For fitting and service, the front of the forearm has to open over the wrist servo. This is that cover. Datum: elbow axis; the forearm hangs along −z, and front is −y. The rear shell meets it at y 0.

- Wrist servo: x ±14.25, y −35.25 to 11.25, z −72 to −106.
- Bearing sleeve: 42 across, z −118 to −129.5, with a flange of 45 × 2.5 at its top. Both halves must grip it.
- The hand's cuff starts at z −131.
- Rear shell: its two elbow cheeks have inner faces at x ±21.5. It has screw bosses at x ±26, z −115, and one screw comes from behind at x 0, z −57.
- With the elbow bent 130° and the arm not twisted, the upper arm's front lies up to 30 mm off that arm's axis. The arm twists up to 90° either way; near 40° the upper arm's rounded corner faces the cover, 33.2 mm off.
- Flat servo lead, 7.2 × 1.8: it passes the servo at y −8, at x −18 in the left arm and x 18 in the right, then takes a slack turn round the wrist hub at z −112.

A 20 N knock at the fingertip is the worst load. Sixty a year.

The servo's tail comes to y −35.25, so the cover bulges to −38 there, with a 2.2 mm skin. PA12, sintered and painted outside, gives that bulge, the ribs and half a bearing clamp without a tool.

Below z −62 the cover is the full front of the forearm. Above that it narrows to 42.2 mm and runs up between the cheeks, where a sloping wall closes it. The slope stays 30.8 mm off the upper arm's axis at full bend, 0.8 clear of its front; beyond x ±21.5 it lies 0.3 nearer, where that front has rounded away. With the arm twisted this is not enough: near 40° and at full bend the cover would run 2.4 mm into the upper arm's corner. The slope can't go back far enough to clear it, since the servo's own corner lies only 32.5 mm off that axis. So the controller's designer is asked to limit bend and twist together: past 5° of twist the elbow stops at 127°, which leaves 1.5 mm, and an elbow that is bent further opens to 127° before the arm twists on. Up to 5° it still bends to 130°, with at least 0.4 mm left. The model doesn't have this limit yet: its elbow range still runs to 130° at any twist.

Two ribs fit the servo with 0.15 mm a side. At the sleeve a groove takes the flange, and the seam stands back 0.15 mm, so the two screws at x ±26 pull the halves onto the sleeve. Those heads sit in 6 mm wells from the front. The upper screw comes from behind into a pilot hole, which leaves the crook of the arm smooth. A fine groove runs round at z −120.

CAD program (build123d, mm):

```python
"""Forearm cover."""

import functools
import math
from bisect import bisect
from collections import namedtuple
from itertools import accumulate
from build123d import *

X, Y, Z = Vector(1, 0, 0), Vector(0, 1, 0), Vector(0, 0, 1)
SIDES = (1, -1)
CUT, KEEP = Mode.SUBTRACT, Mode.INTERSECT
HANGING = Plane((0, 0, 0), -Z, Y)
Holes = namedtuple("Holes", "d depth way points kind", defaults=("plain",))  # kind: plain, tap (through) or blind (tapped)
PITCH = {2: 0.4, 2.5: 0.45, 3: 0.5, 4: 0.7, 5: 0.8, 6: 1, 10: 1.5}
CLEAR = {2: 2.4, 2.5: 2.9, 3: 3.4, 4: 4.5, 5: 5.5, 6: 6.6, 10: 11}
PILOT = {2.2: 1.7, 2.9: 2.3}  # for tapping screws in nylon


def round_about(circle, count=4, first=45):
    return [(circle / 2 * math.cos(a), circle / 2 * math.sin(a)) for a in (math.radians(first + 360 * k / count) for k in range(count))]


ARM_RANGE = dict(pitch=(-40, 150), roll=(0, 90), twist=(-90, 90), elbow=(0, 130), wrist=(-90, 90))  # past 5 of twist the controller is to stop the elbow at 127, to keep this cover off the upper arm
Servo = namedtuple("Servo", "width length height nose horn proud circle screw along across")
SMALL = Servo(28.5, 46.5, 34, 11.25, 20.5, 2, 16, 2, (8, 32), 12)  # bus servo of XM430 size
B3805 = (25, 37, 10)
WALL, PUSH = 2.2, 0.15  # of sintered covers, and their room a side round what is pushed into them
SEAT_LIP = 1.75
FOREARM = 130
HUB_SEAT = 10
SLEEVE_D, SLEEVE_LIP, SLEEVE_FLANGE = 42, 1.5, (45, 2.5)
WRIST_HORN = 108
FOREARM_ROWS = [(-30, -31, 31, -30, 28, 5), (20, -31, 31, -31, 28, 5), (72, -33, 33, -38, 28, 4.2), (WRIST_HORN, -33, 33, -38, 28, 4), (FOREARM, -32, 32, -34, 28, 3.2)]
TONGUE_HALF, TONGUE_R, CHEEK_IN, CHEEK_R, CROOK = 18.5, 22.5, 21.5, 26, 30.5
CHEEK_WEB_Z = 7  # the wall between the cheeks ends here, still 1 thick
TOWER_BORE = 6
FOREARM_SCREW, CUFF_SCREWS = (0, -57), [(s * 26, -WRIST_HORN - 7) for s in SIDES]
CUFF_LINE_Z, CUFF_LINE = 10 - FOREARM, (1.2, 0.6)  # the fine groove round the forearm, behind the wrist


def block(x, y, z, mode=Mode.ADD):
    with Locations((sum(x) / 2, sum(y) / 2, sum(z) / 2)):
        Box(*(abs(b - a) for a, b in (x, y, z)), mode=mode)


def rods(d, length, way, points, mode=Mode.ADD):
    with Locations(*(Plane(p, z_dir=way) for p in points)):
        Cylinder(d / 2, length, align=(Align.CENTER, Align.CENTER, Align.MIN), mode=mode)


def drilled(pattern):
    """How deep the drill goes at its full diameter."""
    return pattern.depth + (3 * PITCH[pattern.d] if pattern.kind == "blind" else 0)


def drill(*patterns):
    for h in patterns:
        rods(h.d, h.depth, h.way, h.points, CUT)
        if h.kind == "blind":
            rods(h.d - PITCH[h.d], drilled(h), h.way, h.points, CUT)


def outline(corners):
    """A closed polygon of (u, v) or (u, v, corner radius)."""
    with BuildSketch(mode=Mode.PRIVATE) as sketch:
        points = [c[:2] for c in corners]
        turning = sum(a[0] * b[1] - b[0] * a[1] for a, b in zip(points, points[1:] + points[:1]))
        Polygon(*(points if turning > 0 else points[::-1]), align=None)
        for u, v, *r in corners:
            if r and r[0]:
                fillet(sketch.vertices().sort_by_distance((u, v, 0))[0], r[0])
    return sketch.sketch


def prism(sketch, plane, depth, mode=Mode.ADD):
    extrude(plane * sketch, depth, dir=plane.z_dir, mode=mode)


def turned(profile, mode=Mode.ADD):
    """Revolves corners (radius, z) about z."""
    revolve(Plane.XZ * outline(profile), Axis.Z, mode=mode)


def graded(rows, start, end):
    """Rows (along, u0, u1, v0, v1, fullness) on smooth curves through the given ones; they lie closer where an end is rounded with that radius."""
    rates = [[(q - p) / (b[0] - a[0]) for p, q in zip(a, b)] for a, b in zip(rows, rows[1:])]
    slopes = [rates[0], *([2 * p * q / (p + q) if p * q > 0 else 0 for p, q in zip(a, b)] for a, b in zip(rates, rates[1:])), rates[-1]]

    def row(x, less=0.0):
        k = min(max(bisect([r[0] for r in rows], x) - 1, 0), len(rows) - 2)
        h = rows[k + 1][0] - rows[k][0]
        t = (x - rows[k][0]) / h
        r = [(1 + 2 * t) * (1 - t) ** 2 * a + t * (1 - t) ** 2 * h * p + t * t * (3 - 2 * t) * b + t * t * (t - 1) * h * q for a, b, p, q in zip(rows[k], rows[k + 1], slopes[k], slopes[k + 1])]
        return (x, r[1] + less, r[2] - less, r[3] + less, r[4] - less, r[5])

    turns = [math.radians(a) for a in range(0, 90, 15)]
    first, last = rows[0][0] + start, rows[-1][0] - end
    fine = [first + (last - first) * k / 200 for k in range(201)]
    step = lambda x: min((last - first) / 22, 20, *(r / 4 + abs(x - at) / 4 for r, at in ((start, first), (end, last)) if r))
    run = [0, *accumulate((b - a) / step(a) for a, b in zip(fine, fine[1:]))]
    count = round(run[-1])
    return [*(row(first - start * math.cos(a), start * (1 - math.sin(a))) for a in turns if start),
            *(row(fine[min(bisect(run, run[-1] * k / count + 1e-9) - 1, 200)]) for k in range(count + 1)),
            *(row(last + end * math.cos(a), end * (1 - math.sin(a))) for a in turns[::-1] if end)]


def ring(x, u0, u1, v0, v1, n, mid, lean, count):
    """Points at even steps round one section, widest at mid. n: 2 is an ellipse, 6 nearly square. lean: the draft of its upper and lower half."""
    mid, points = (v0 + v1) / 2 if mid is None else mid, []
    for side, high, draft in ((1, v1 - mid, lean[0]), (-1, v0 - mid, lean[1])):
        turns = [(math.cos(k * math.pi / 300), math.sin(k * math.pi / 300) if 0 < k < 300 else 0) for k in range(301)]
        polar = [(c / (f := (abs(c) ** n + s ** n) ** (1 / n)), s / f) for c, s in turns]
        fine = [(x, (u0 + u1) / 2 + side * c * ((u1 - u0) / 2 - abs(high) * s * math.tan(math.radians(draft))), mid + high * s) for c, s in polar]
        run = [0, *accumulate(math.dist(a, b) for a, b in zip(fine, fine[1:]))]
        for k in range(count // 2):
            i = bisect(run, s := run[-1] * k / (count // 2)) - 1
            points.append(Vector(fine[i]) + (Vector(fine[i + 1]) - Vector(fine[i])) * ((s - run[i]) / (run[i + 1] - run[i])))
    return points[3 * count // 4:] + points[:3 * count // 4]


def form(rows, at, under=0.0, start=0, end=0, mid=None, lean=(0, 0), taper=0.0, count=28):
    """A smooth solid along the x of "at", or what lies so far under its skin. start, end: the edge radius of a closed end; taper: draft of the ends."""
    rings = [[Vector(p.X * (1 - taper * (p.Z - (mid or 0))), p.Y, p.Z) for p in ring(*r, mid, lean, count)] for r in graded(rows, start, end)]
    skin, rings = rings, []
    for i, points in enumerate(skin):
        moved = []
        for k, p in enumerate(points):
            round_it = (points[(k + 1) % count] - p).normalized() + (p - points[k - 1]).normalized()
            along = sum(((skin[j + 1][k] - skin[j][k]).normalized() for j in (i - 1, i) if 0 <= j < len(skin) - 1), Vector())
            out = round_it.cross(along).normalized()
            if i in (0, len(skin) - 1):
                way = 1 if i else -1
                closed = Vector(way, 0, way * taper * (points[0].X / (1 - taper * (points[0].Z - (mid or 0))))).normalized()
                out = closed if (end if i else start) else Vector(0, out.Y, out.Z) / (1 - out.X ** 2)
            moved.append(at.from_local_coords(p - out * under))
        rings.append(Wire([Edge.make_spline(moved, periodic=True, parameters=list(range(count + 1)))]))
    return Solid.make_loft(rings)


def span(servo):
    """From the face of the horn to that of the idler."""
    return servo.height + 2 * servo.proud


SLEEVE_L = B3805[2] + SLEEVE_LIP


def bearing_wall(horn):
    """The wall at a link's end that holds the bearing sleeve."""
    top = -horn - HUB_SEAT
    rods(SLEEVE_FLANGE[0] + 5, SLEEVE_L + 3, -Z, [(0, 0, top + 1.6)])
    block((-40, 40), (-45, 45), (top - 1, top - 3))


def sleeve_clamp(horn):
    """A seat with a groove for the sleeve's flange. The seam stands open beside it, so that two screws draw the halves onto the sleeve."""
    top, lip, groove = -horn - HUB_SEAT, B3805[1] / 2 - SEAT_LIP, SLEEVE_FLANGE[0] / 2 + PUSH
    floor = top - SLEEVE_FLANGE[1] - PUSH
    turned([(0, top + 3), (lip, top + 3), (lip, top + PUSH), (groove, top + PUSH), (groove, floor), (SLEEVE_D / 2, floor), (SLEEVE_D / 2, top - 15), (0, top - 15)], CUT)
    block((-40, 40), (-PUSH, PUSH), (top + 12, top - 15), CUT)


def servo_rib(z, servo, y, ways):
    """A rib across the link with a window that fits the servo, and a way for the lead at each side."""
    with BuildSketch(mode=Mode.PRIVATE) as sketch:
        Rectangle(80, 100)
        with Locations((0, sum(y) / 2)):
            Rectangle(servo.width + 2 * PUSH, abs(y[1] - y[0]) + 2 * PUSH, mode=CUT)
        with Locations((0, ways)):
            RectangleRounded(servo.width + 16, 10, 3, mode=CUT)
    prism(sketch.sketch, Plane.XY.offset(z - 1), 2)


def screw_towers(points, head_side):
    """Bosses across the seam at y = 0."""
    rods(9, 50, Y * head_side, [(x, 0, z) for x, z in points])
    rods(7, 50, Y * -head_side, [(x, 0, z) for x, z in points])


def tower_holes(points, head_side):
    drill(Holes(TOWER_BORE, 50, Y * head_side, [(x, 4 * head_side, z) for x, z in points]), Holes(3.2, 5, Y * head_side, [(x, 0, z) for x, z in points]), Holes(PILOT[2.9], 11, Y * -head_side, [(x, 0, z) for x, z in points]))


def crook(offset, y):
    """z on the forearm's slope that lies so far off the upper arm's axis when the elbow is shut."""
    shut = math.radians(180 - ARM_RANGE["elbow"][1])
    return (y * math.cos(shut) - offset) / math.sin(shut)


def forearm_side(less):
    """The forearm from the side: round at the elbow, and scooped where it folds against the upper arm."""
    with BuildSketch(mode=Mode.PRIVATE) as sketch:
        r, waist = CHEEK_R - less, less - 21
        add(outline([(-r, 0), (waist, crook(CROOK + less, waist)), (-50, crook(CROOK + less, -50)), (-50, -140), (40, -140), (40, -24), (r, 0)]))
        Circle(r)
    return sketch.sketch


CHEEK_FLOOR, FOREARM_LID_Z = 4, -62


@functools.cache
def forearm():
    """Shell and cover of the forearm, still in one."""
    def body(under):
        with BuildPart(mode=Mode.PRIVATE) as solid:
            add(form(FOREARM_ROWS, HANGING, under, end=6))
            prism(forearm_side(under), Plane.YZ.offset(-40), 80, KEEP)
        return solid.part

    def fork(more):
        return outline([(-50, 40), (TONGUE_R + 1.5, 40), (TONGUE_R + 1.5, -30 - more), (8, crook(CROOK + more, 8)), (-50, crook(CROOK + more, -50))])

    with BuildPart() as inside:
        bearing_wall(WRIST_HORN)
        for z in (WRIST_HORN - 29, WRIST_HORN - 7):
            servo_rib(-z, SMALL, (SMALL.nose - SMALL.length, SMALL.nose), -8)
        screw_towers([FOREARM_SCREW], 1)
        screw_towers(CUFF_SCREWS, -1)
        prism(outline([(y, crook(CROOK + more, y)) for more, ys in ((-1, (2, -50)), (WALL, (-50, 2))) for y in ys]), Plane.YZ.offset(-CHEEK_IN - WALL), 2 * (CHEEK_IN + WALL))
    with BuildPart() as room:
        add(body(WALL))
        add(inside.part, mode=CUT)
    with BuildPart() as line:
        block((-50, 50), (-50, 50), (CUFF_LINE_Z - CUFF_LINE[0] / 2, CUFF_LINE_Z + CUFF_LINE[0] / 2))
        add(form(FOREARM_ROWS, HANGING, CUFF_LINE[1], end=6), mode=CUT)
    with BuildPart() as part:
        add(body(0))
        add(line.part, mode=CUT)
        add(room.part, mode=CUT)
        prism(fork(0.3), Plane.YZ.offset(-CHEEK_IN), 2 * CHEEK_IN, CUT)
        block((-CHEEK_IN, CHEEK_IN), (0, 40), (CHEEK_WEB_Z, 40), CUT)
        for s in SIDES:
            rods(SMALL.horn + 3, 10.5, X * s, [(s * span(SMALL) / 2, 0, 0)])
            block((s * TONGUE_HALF, s * CHEEK_IN), (TONGUE_R, 40), (-18, 5), CUT)
            drill(Holes(CLEAR[SMALL.screw], 20, X * s, [(s * span(SMALL) / 2, y, z) for y, z in round_about(SMALL.circle)]),
                  Holes(4.4, 20, X * s, [(s * (span(SMALL) / 2 + CHEEK_FLOOR), y, z) for y, z in round_about(SMALL.circle)]))
        half, back = SMALL.width / 2 + PUSH, SMALL.proud + SMALL.height - WRIST_HORN
        block((-half, half), (SMALL.nose - SMALL.length - PUSH, -20), (back + PUSH, back - 2), CUT)  # clears the wrist servo's corner
        sleeve_clamp(WRIST_HORN)
        tower_holes([FOREARM_SCREW], 1)
        tower_holes(CUFF_SCREWS, -1)
    return part.part


def forearm_lid(more):
    with BuildPart(mode=Mode.PRIVATE) as part:
        block((-50, 50), (-60, 0), (-150, FOREARM_LID_Z + more))
        block((-CHEEK_IN - more + 0.4, CHEEK_IN + more - 0.4), (-60, 0), (-100, -32))
    return part.part


with BuildPart() as part:
    add(forearm())
    add(forearm_lid(0), mode=KEEP)

result = part.part
```
